Six of these hold the plastic body of a delivery robot above its metal deck, so we need 600 a year. Measure up from the deck's top face.

- Below: the 3 mm deck, with a 5.5 mm hole for an M5 × 12 screw from underneath.
- On the deck: a 1 mm foam tape and a 2.5 mm plastic pan with a 12 mm hole. The post must hold the pan down without crushing it.
- Above: the body's underside at 41 mm. Its floor is nominally 3.5 mm thick, but varies, and has a 12 mm hole.
- On that floor: a rubber washer, 11 mm bore, 18 mm outside, 4 mm thick. It seals best squeezed to 3.1 mm. A 2 mm metal plate or washer and a second M5 × 12 screw close the joint.

Each post carries about 75 N when the suspension hits its stops. The lower end may see damp.

Both joints contain plastic that creeps, so the screws must tighten on metal. That decides the shape: a round bar with a spigot at each end.

The lower spigot is 3.5 mm long, the sum of tape and pan. The upper one is 6.6 mm: 3.5 mm of floor plus 3.1 mm of squeezed rubber. If the floor comes out thicker or thinner, the rubber takes up the difference and the screw stays tight. Between the shoulders remain 37.5 mm, which puts the body at 41 mm; overall length is 47.6 mm.

I turn it from 16 mm bright 6061 bar, which needs no further finish. The 11 mm spigots pass the 12 mm holes with 0.5 mm all round, and leave a shoulder 2.5 mm wide. Each end is tapped M5 for 13 mm; the screws reach in 9 and 10 mm. At 75 N the spigot's 75 mm² sees only 1 MPa.

CAD program (FreeCAD, mm):

```python
"""Post. Its spigots pass through pan and shell, so that both screws clamp metal; a rubber washer takes up the spread of the shell's wall."""

import FreeCAD as App
import Part
from FreeCAD import Vector

DECK_Z = 146
DECK_T = 3
DECK_TOP = DECK_Z + DECK_T
TAPE_T = 1
FORMED_T = 2.5
POST_D = 16
POST_SPIGOT = 11
POST_WASHER_SEATED = 3.1
SHELL_Z = 190
SHELL_T = 3.5
FLOOR_Z = SHELL_Z + SHELL_T
POST_TOP = FLOOR_Z + POST_WASHER_SEATED
POST_L, POST_SPIGOTS = POST_TOP - DECK_TOP, ((POST_SPIGOT, POST_TOP - SHELL_Z), (POST_SPIGOT, TAPE_T + FORMED_T))


def turned(*profile):
    """A round piece from its half section, given as (diameter, z)."""
    points = [Vector(d / 2, 0, z) for d, z in profile]
    face = Part.Face(Part.makePolygon(points + points[:1]))
    return face.revolve(Vector(0, 0, 0), Vector(0, 0, 1), 360)


outside = POST_D
length = POST_L
thread = 5
drill = 4.2
spigots = POST_SPIGOTS

(top_d, top_reach), (bottom_d, bottom_reach) = spigots

spacer = turned((thread, 0), (bottom_d, 0), (bottom_d, bottom_reach), (outside, bottom_reach),
                (outside, length - top_reach), (top_d, length - top_reach), (top_d, length), (thread, length),
                (thread, length - 13), (drill, length - 13), (drill, length - 15), (0, length - 16),
                (0, 16), (drill, 15), (drill, 13), (thread, 13))

result = spacer
Part.show(result)
```
